This housing lets a gripper turn under the end of an assist arm. It hangs from a fixed flange, whose underside is the datum. That flange is 104 mm across, with a 54.8 mm spigot 7 mm deep. Six M8 screws come down through it on an 84 mm circle, three on either side, at 60, 90 and 120 degrees and opposite.

A 30 mm spindle turns in two 32006 bearings (55 outside, cups 13 wide), back to back. The outer faces of the cones lie 21 and 81 mm below the datum. A 40 × 55 × 7 seal sits under them, and the spindle's own flange turns 92 mm down.

A 5 mm bracket for a brake caliper is welded to the housing, 57 to 62 mm down and cut to suit. The caliper comes within 58 mm of the axis. Allow 100 N m of tilting and 560 N of weight.

The bearings' load centres lie about 4 mm inside the cones' outer faces, so 52 mm apart, and 100 N m puts only about 1.9 kN on each bearing. The housing can be slim, and the caliper needs the room.

I turn it from S355 hollow bar: 66 mm across and 90 long, with a 104 mm flange, 8 thick, at the top. That leaves 25 mm to the caliper and 2 mm to the turning flange below. The flange has the six M8 threads.

Both seats are 55 mm, less 0.03 for a press fit, since the load turns with the spindle. A 49 mm bore between them gives each cup a shoulder. The upper seat runs on to the top face, so the same bore takes the fixed flange's spigot and keeps post and wrist in line.

The wall at the seats is 5.5 mm, and welding on the bracket would pull it out of round. So the seats are bored afterwards.

CAD program (build123d, mm):

```python
"""Wrist housing. z = 0 is its lower end and z points up; the datum is its top face, at z = 90."""

from math import cos, radians, sin
from build123d import *

SEAT_GRIP = 0.03
LEAD_IN = 0.6
WRIST_BEARING = (30, 55, 17, 13)
WRIST_SEAL = (40, 55, 7)
SEAL_GAP = 2
WR_D = 66
WR_L = 90
WR_MID = 49
WR_LOWER, WR_UPPER = WRIST_SEAL[2] + SEAL_GAP + WRIST_BEARING[2], 38
FLANGE_D = 104
FLANGE_T = 8
FLANGE_PCD = 84
FLANGE_HOLES = [(FLANGE_PCD / 2 * cos(radians(a)), FLANGE_PCD / 2 * sin(radians(a))) for a in (60, 90, 120, 240, 270, 300)]
DOWN = (Align.CENTER, Align.CENTER, Align.MAX)
CUT = Mode.SUBTRACT


def on_face(spots, z):
    return [Pos(x, y, z) for x, y in spots]


def bore(places, d, depth):
    """Flat-ended holes, down from each place."""
    with Locations(*places):
        Cylinder(d / 2, depth, align=DOWN, mode=CUT)


def contour(steps, side, c=LEAD_IN):
    """(r, z) along a turned face. steps: (diameter, z where it starts) in turn, then the z where the last ends.
    side: 1 outside, -1 in a bore. Outer corners are chamfered; a step under 1 mm is a gentle taper."""
    *rings, end = steps
    points = [(rings[0][0] / 2 - side * c, rings[0][1]), (rings[0][0] / 2, rings[0][1] + c)]
    for (before, _), (after, z) in zip(rings, rings[1:]):
        a, b = before / 2, after / 2
        rises = side * (b - a) > 0
        if abs(b - a) < 1:
            points += [(a, z - 2), (b, z)] if rises else [(a, z), (b, z + 2)]
        else:
            points += [(a, z), (b - side * c, z), (b, z + c)] if rises else [(a, z - c), (a - side * c, z), (b, z)]
    return points + [(rings[-1][0] / 2, end - c), (rings[-1][0] / 2 - side * c, end)]


def section(outside, inside=None, c=LEAD_IN):
    """Half the section of a turned piece, in the XZ plane."""
    outer = contour(outside, 1, c)
    inner = contour(inside, -1, c) if inside else [(0, outer[0][1]), (0, outer[-1][1])]
    return half_section(outer + inner[::-1])


def half_section(points):
    return Face(Wire.make_polygon([(r, 0, z) for r, z in points]))


WR_SEAT_D = WRIST_BEARING[1] - SEAT_GRIP
WR_HOUSING = ([(WR_D, 0), (FLANGE_D, WR_L - FLANGE_T), WR_L], [(WR_SEAT_D, 0), (WR_MID, WR_LOWER), (WR_SEAT_D, WR_L - WR_UPPER), WR_L])

with BuildPart() as part:
    revolve(section(*WR_HOUSING), Axis.Z)
    bore(on_face(FLANGE_HOLES, WR_L), 8, FLANGE_T)

result = part.part
```
